An upright wall in a withdrawable breaker's welded drive box, 128 mm from its neighbour, carries the main shaft and the trip latch (points are y/z in mm, back from the front beam and up from the wheel flanges). It stands on a 4 mm floor at z 52, behind a sill up to 13/66 and a thin cover at y 7 that holds push buttons, and inside a 4 mm folded back with corners at 170/478, 170/272 and 214/111. The main shaft's 42 mm bearing boss is at 142/170, with 3,720 N upward on a crank 35 mm outside it and the next bearing 120 mm inside; the 16 mm latch shaft, 176 mm long, turns at 48/250 in a 22 mm bush, the catch's axle has M8 ends at 122/228, and an auxiliary switch's 8 mm shaft lies at 55/362, with M5 screws at 46/377.6 and 64/346.4. A trip coil's bracket takes M4 screws at 32/174 and 32/192, the indicators' 8 mm shaft is put in through the wall at 90/403, and the wiring passes at 150/452 in a grommet for a 30 mm hole; 1,500 a year, indoors.

The overhung crank sets the load: 3,720 x 155 / 120 = 4.8 kN on the bearing boss. In 4 mm S235 that is 4,800 / (42 x 4) = 29 MPa round the boss's hole, so the plate needs no thickening there.

It is laser cut. Two tenons below, one above and one behind place it in floor and back. They stand 3 mm into the 4 mm sheet, which leaves a hollow for the plug weld.

The latch shaft is longer than the 128 mm bay, so it comes in from the front through a 16.5 mm slot. Its 22 mm bush is then pushed in from the side. The slot's mouth is narrower than the bush, which therefore cannot slip out forward. The auxiliary switch's shaft also comes in from the front, through a 10 mm slot.

The front edge reaches y 7, where the cover lies on it. A push on the cover then does not carry the buttons inward. The bush's seat is bored, since a laser cut is too rough for a close fit.

The model, in build123d:

```python
"""First partition, lying flat: X runs back (y) and Y up (z), both from the breaker's zero; Z runs from the outer face toward the neighbouring wall."""

import math
from collections import namedtuple
from build123d import *

CUT = Mode.SUBTRACT


def polar(radius, angle, centre=(0, 0)):
    return (centre[0] + radius * math.cos(math.radians(angle)), centre[1] + radius * math.sin(math.radians(angle)))


def heading(a, b):
    return math.degrees(math.atan2(b[1] - a[1], b[0] - a[0])) % 360


Bush = namedtuple("Bush", "bore outer length flange thick")  # the length includes the flange
HALF_BUSH = Bush(16, 22, 16, 28, 3)
FLAG_BUSH = Bush(8, 12, 8, 16, 2)
FRAME_T = 4
FRAME_LOW = 48
FRAME_TOP = 482
FRAME_FRONT, FRAME_BACK, FRAME_REAR, KINK_Z, DECK_Y, DECK_Z = 9, 174, 405, 272, 217.5, 115
FLOOR_Z = FRAME_LOW + FRAME_T
SILL_Y, SILL_T, SILL_TOP = 7, 6, 66
TENON_L = 20
FLOOR_TENONS = (40, 190)
ROOF_TENON = 110
WALL_TENON = 300
BACK_LINE = [(FRAME_FRONT, FRAME_TOP - 2), (FRAME_BACK - 2, FRAME_TOP - 2), (FRAME_BACK - 2, KINK_Z), (DECK_Y - 2, DECK_Z - 2), (FRAME_REAR - 2, DECK_Z - 2), (FRAME_REAR - 2, FLOOR_Z)]
LOOM_HOLE = (150, 452)
ACCESSORY_PORT, ACCESSORY_HOLE, LOWER_PORT, LOWER_HOLE = (63, 213), (38, 217), (48, 83), (43, 63)  # spare openings
SMALL_CAP = 18
BOSS_D = 42
PARTITION_END = 255
POLE_Y = 322
GAP, WIPE = 10, 3.5
MAIN, ROCKER = (142, 170), (229, 81)
ROCKER_FRONT, ROCKER_REAR = ROCKER[0] - MAIN[0], POLE_Y - ROCKER[0]
ROCKER_TILT = math.degrees(math.atan((GAP + WIPE) / 2 / ROCKER_REAR))
ROCKER_PIN = polar(ROCKER_FRONT, 180 - ROCKER_TILT, ROCKER)
HALF_SHAFT = (48, 250)
HALF_D = HALF_BUSH.bore
CATCH = (122, 228)
AXLE_SCREW = 8
SLOT_PLAY = 0.5
CHAIN_SETTING = 2
BRACKET_SCREWS = [(32, 174), (32, 192)]
FLAG_SHAFT = (90, 403)
FLAG_D = FLAG_BUSH.bore
AUX = (55, 362)
AUX_SCREWS = [polar(18, a, AUX) for a in (120, 300)]
GROMMET_HOLE = 30
WALL_Y = FRAME_BACK - FRAME_T
ROOF_Z = FRAME_TOP - FRAME_T


def outline(*corners):
    """A face through corners (x, y) or (x, y, radius)."""
    points, ends, edges = [Vector(*c[:2]) for c in corners], [], []
    for k, corner in enumerate(corners):
        here = points[k]
        if len(corner) < 3 or not corner[2]:
            ends.append((here, None, here))
            continue
        back, on = (points[k - 1] - here).normalized(), (points[(k + 1) % len(points)] - here).normalized()
        half = math.radians(back.get_angle(on)) / 2
        run = corner[2] / math.tan(half)
        ends.append((here + back * run, here + (back + on).normalized() * corner[2] * (1 / math.sin(half) - 1), here + on * run))
    for k, (first, middle, last) in enumerate(ends):
        if (first - ends[k - 1][2]).length > 1e-6:
            edges.append(Edge.make_line(ends[k - 1][2], first))
        if middle is not None:
            edges.append(Edge.make_three_point_arc(first, middle, last))
    face = Face(Wire(edges))
    return face if face.normal_at().Z > 0 else -face


def sheet_side(line, t, hand, radius):
    """The corners of the left (hand 1) or right side of a sheet that is bent along its middle line."""
    ways = [heading(a, b) for a, b in zip(line, line[1:])]
    corners = [polar(t / 2, ways[0] + 90 * hand, line[0])]
    for point, before, after in zip(line[1:], ways, ways[1:]):
        turn = (after - before + 180) % 360 - 180
        corners.append((*polar(t / 2 / math.cos(math.radians(turn / 2)), before + turn / 2 + 90 * hand, point), radius if turn * hand > 0 else radius + t))
    return corners + [polar(t / 2, ways[-1] + 90 * hand, line[-1])]


def holes(d, *points):
    """Round holes in the sketch in hand."""
    with Locations(*(points or [(0, 0)])):
        Circle(d / 2, mode=CUT)


def upright_slots(d, play, *points):
    """Slots along Y in the sketch in hand."""
    with Locations(*points):
        SlotCenterToCenter(play, d, rotation=90, mode=CUT)


def tenon(at, angle):
    """Adds a tenon to the edge of the sketch in hand, pointing along angle; its flanks lead it into its slot."""
    half, high = TENON_L / 2, FRAME_T - 1
    with Locations(Location(at, angle)):
        add(outline((0, -half), (high, high - half), (high, half - high), (0, half)))


def wall_outline():
    """Sides and partitions fit inside the back, on the floor and behind the sill."""
    return outline(*sheet_side(BACK_LINE, FRAME_T, -1, FRAME_T), (SILL_Y + SILL_T, FLOOR_Z), (SILL_Y + SILL_T, SILL_TOP), (FRAME_FRONT, SILL_TOP))


def partition(*own, slots=(), drive=()):
    """Slots (width, to the hole) let shafts in from the front; drive: screws that need upright slots, of which this wall has none."""
    with BuildPart() as plate:
        with BuildSketch():
            add(wall_outline())
            add(outline((SILL_Y, SILL_TOP), (FRAME_FRONT, SILL_TOP), (FRAME_FRONT, ROOF_Z), (SILL_Y, ROOF_Z - 2)))  # the cover lies on this edge, so that a push on it works no button
            for at, angle in (*[((y, FLOOR_Z), 270) for y in FLOOR_TENONS], ((ROOF_TENON, ROOF_Z), 90), ((WALL_Y, WALL_TENON), 0)):
                tenon(at, angle)
            holes(BOSS_D, MAIN)
            holes(SMALL_CAP, ROCKER, ROCKER_PIN)
            with Locations((PARTITION_END, 0)):
                Rectangle(FRAME_REAR, DECK_Z, align=Align.MIN, mode=CUT)
            for wide, point in slots:
                with Locations(point):
                    Rectangle(point[0], wide, align=(Align.MAX, Align.CENTER), mode=CUT)
            if drive:
                upright_slots(6.6, CHAIN_SETTING, *drive)
            for d, *points in own:
                holes(d, *points)
        extrude(amount=FRAME_T)
    return plate.part


result = partition((HALF_BUSH.outer, HALF_SHAFT), (AXLE_SCREW + 0.2, CATCH), (10, AUX, LOWER_HOLE), (5.5, *AUX_SCREWS), (4.5, *BRACKET_SCREWS), (FLAG_D + 0.5, FLAG_SHAFT), (GROMMET_HOLE, LOOM_HOLE), (14, ACCESSORY_PORT, LOWER_PORT), (9, ACCESSORY_HOLE), slots=[(HALF_D + SLOT_PLAY, HALF_SHAFT), (10, AUX)])
```
